- Job: carries an upright 1000 mL measuring tube on a bench and closes its lower end as the floor of the vessel.
- Datum: the bench. The tube's end is a flat ring 33 mm up, square to the axis, 66.4 mm inside and 73 mm outside. The joint must be flush on both sides and liquid-tight, with no third material.
- The liquid starts 30 mm above the bench.
- The tube weighs 0.56 kg, expands 3.3×10⁻⁶ per K and ends 440 mm above the bench.
- Loads: a litre of water; 100 N sideways at the tube's top with the foot held; 1 N there, empty and free, without tipping.
- Room: a basket cell 160 mm square. Mass at most 0.4 kg.
- Surroundings: detergent, bleach, 130 °C drying, rinse water 80 K colder than the part.
- 20,000 a year.

The joint allows no third material, so the foot is fused to the tube and must expand with it: borosilicate glass 3.3. At 20,000 a year it is pressed from a gob between die and plunger.

The disc is 139 mm across and stands on a flat ring reaching 67.4 mm from the axis. With 8.1 N of total weight it tips at 8.1 × 67.4 / 440 = 1.24 N. The underside is recessed 2 mm, so only the ring touches the bench.

A concave cone rises to the 73 mm neck. Without the hollow under its cone, the foot would weigh about 0.55 kg; the hollow brings it to about 0.27 kg and widens to its mouth, which lets the plunger out. It leaves a 4 mm floor and 5.4 to 6 mm on the cone's straight flank.

At 100 N the neck sees about 40,900 N mm on 12,050 mm³, or 3.4 MPa. The floor's corner has a 2.8 mm radius, which is easy to brush clean. The disc's edge has 2° of draft and 2 mm radii.

The model, in OpenSCAD:

```openscad
// Foot.

$fn = 192;

TUBE_D = 72;
WALL = 2.8;  // heavy wall
TUBE_R = TUBE_D / 2;
BORE_R = TUBE_R - WALL;
SEAM_Z = 33;  // above the bench
NECK_D = 73;  // the waist above the cone, as wide as the tube's end
NECK_BELOW = 2;
NECK_BLEND = 6;  // from the waist into the cone
BLEND_R = WALL;  // inside corner at the floor
NECK_R = NECK_D / 2;
FOOT_D = 139;
DISC_H = 10;
EDGE_R = 2;
DRAFT = 2;  // degrees on the edge of the disc
// raised band round the top of the disc
BAND_W = 6;
BAND_H = 1.5;
BAND_RAMP = 3;
// the cone's flank at the disc
CONE_D = 101;
CONE_BLEND = 16;
// top and thickness of the floor
FLOOR_Z = 30;
FLOOR_T = 4;
// standing ring round a recessed underside
STAND_W = 8;
RECESS = 2;
RECESS_RAMP = 3;
// room under the cone
HOLLOW_D = 94;
HOLLOW_TOP_D = 67;
HOLLOW_R = 7;
FOOT_R = FOOT_D / 2;

// [r, z, corner radius]
FOOT_SECTION = [
    [0, FLOOR_Z - FLOOR_T, 0],
    [HOLLOW_TOP_D / 2, FLOOR_Z - FLOOR_T, HOLLOW_R],
    [HOLLOW_D / 2, RECESS, CONE_BLEND],
    [FOOT_R - STAND_W - RECESS_RAMP, RECESS, EDGE_R],
    [FOOT_R - STAND_W, 0, EDGE_R],
    [FOOT_R, 0, EDGE_R],
    [FOOT_R - DISC_H * tan(DRAFT), DISC_H, EDGE_R],
    [FOOT_R - BAND_W, DISC_H, EDGE_R],
    [FOOT_R - BAND_W - BAND_RAMP, DISC_H - BAND_H, EDGE_R],
    [CONE_D / 2, DISC_H - BAND_H, CONE_BLEND],
    [NECK_R, SEAM_Z - NECK_BELOW, NECK_BLEND],
    [NECK_R, SEAM_Z, 0],  // the seam's face, drawn as fused: flush with the tube outside and inside
    [BORE_R, SEAM_Z, 0],
    [BORE_R, FLOOR_Z, BLEND_R],
    [0, FLOOR_Z, 0],
];

function xy(p) = [p[0], p[1]];
function unit(v) = v / norm(v);

// points of the arc that rounds corner c between its neighbours a and b
function corner_arc(a, c, b, radius) =
    let (
        u = unit(a - c),
        v = unit(b - c),
        half = acos(u * v) / 2,
        centre = c + unit(u + v) * radius / sin(half),
        from = c + u * radius / tan(half) - centre,
        start = atan2(from[1], from[0]),
        sweep = (cross(u, v) < 0 ? 1 : -1) * (180 - 2 * half),
        steps = max(2, ceil($fn * abs(sweep) / 360))
    )
    [for (i = [0 : steps])
        let (t = start + sweep * i / steps)
        centre + radius * [cos(t), sin(t)]];

module half_section(corners) {
    n = len(corners);
    polygon([
        for (i = [0 : n - 1])
            let (c = corners[i])
            each c[2] > 0
                ? corner_arc(xy(corners[(i + n - 1) % n]), xy(c), xy(corners[(i + 1) % n]), c[2])
                : [xy(c)]
    ]);
}

module foot() {
    rotate_extrude()
        half_section(FOOT_SECTION);
}

foot();
```
